Background: a motor at a robot's elbow tilts the wrist through a long hollow shaft inside the forearm. Stations are in mm from the shaft's rear end.

- 0 to 41: drive wheel. 629 to 651: output gear. Both have bores for a 30 mm seat.
- 41 to 54 and 616 to 629: ball bearings, 30 mm bore.
- 55 to 62 and 608 to 615: lip seals for 30 mm.
- A second shaft, 18 mm thick, turns inside at its own speed. A seal between the two, 24 mm outside and 3 mm wide, sits at the front end.
- The forearm's bore narrows to 41 mm.
- Torque 37.5 N m at peak, 18 N m rated; about 540 rpm. A 12:1 reduction follows. Wind-up at rated torque should stay below 0.2 mm at the gripper, up to 627 mm from the tilt axis.
- 400 a year.

Twist sets the section, not strength. A 31 x 23 mm tube winds up by 18,300 x 588 / (80,000 x 63,200) = 0.0021 rad at rated torque. After the 12:1 reduction that is 0.11 mm at the gripper. The peak shear stress is only 11 MPa. The 23 mm bore leaves 2.5 mm all round the inner shaft.

Drawn 42CrMo4 tube comes close to these sizes, so I saw it to 651 mm and leave the middle as drawn. Only the ends are ground, to 30 mm: 64 mm at the rear and 45 mm at the front. Each stretch covers a gear, a bearing and a seal lip. Both are ground in one holding so that the gears run true to each other.

Square edges would cut the lips of the 30 mm seals and scrape the bores of the gears as they go on. So each end has a lead-in outside, 3.5 mm long at 20 degrees to the axis, down to 27.5 mm and with its edges rounded to 0.5 mm; the mouth of the 24 mm bore has a 0.3 mm chamfer for its seal. The output gear keeps 18.5 mm of its 22 mm seat.

The front bore is ground to 24 mm, 3 mm deep, for the seal between the shafts. There are no keyways; both gears are pressed on, which spares a wall of only 3.5 mm.

The model, in CadQuery:

```python
"""Tilt shaft."""

import cadquery as cq


class Turned:
    """Steps (diameter, length) from z = 0 up, outside and inside; a third number ends a cone."""

    def __init__(self, outside, inside=()):
        self.outside = outside
        self.inside = inside


ROLL_SEAL = (18, 24, 3)
SEAL_CHAMFER = 0.3  # at the mouth of that seal's bore
LEAD_ROUND = 0.5  # on the edges of the lead-ins, which spare seal lips and gear bores
TILT_SHAFT = Turned(((27.5, 3.5, 30), (30, 60.5), (31, 542), (30, 41.5), (30, 3.5, 27.5)),
                    ((23, 648), (ROLL_SEAL[1], ROLL_SEAL[2] - SEAL_CHAMFER), (ROLL_SEAL[1], SEAL_CHAMFER, ROLL_SEAL[1] + 2 * SEAL_CHAMFER)))


def stations(steps, start=0):
    """The corners (radius, z) along a row of turned steps."""
    corners = []
    for d, length, *cone in steps:
        corners += [c for c in ((d / 2, start), ((cone or [d])[0] / 2, start + length)) if c not in corners]
        start += length
    return corners


outside = stations(TILT_SHAFT.outside)
lead_ins = [outside[k] for k in (0, 1, -2, -1)]  # both edges of each lead-in

shaft = (
    cq.Workplane("XZ")
    .polyline(outside + stations(TILT_SHAFT.inside)[::-1])
    .close()
    .revolve(360, (0, 0), (0, 1))
    .edges("%CIRCLE")
    .filter(lambda e: any(abs(e.radius() - r) < 0.001 and abs(e.Center().z - z) < 0.001 for r, z in lead_ins))
    .fillet(LEAD_ROUND)
)

result = shaft
```
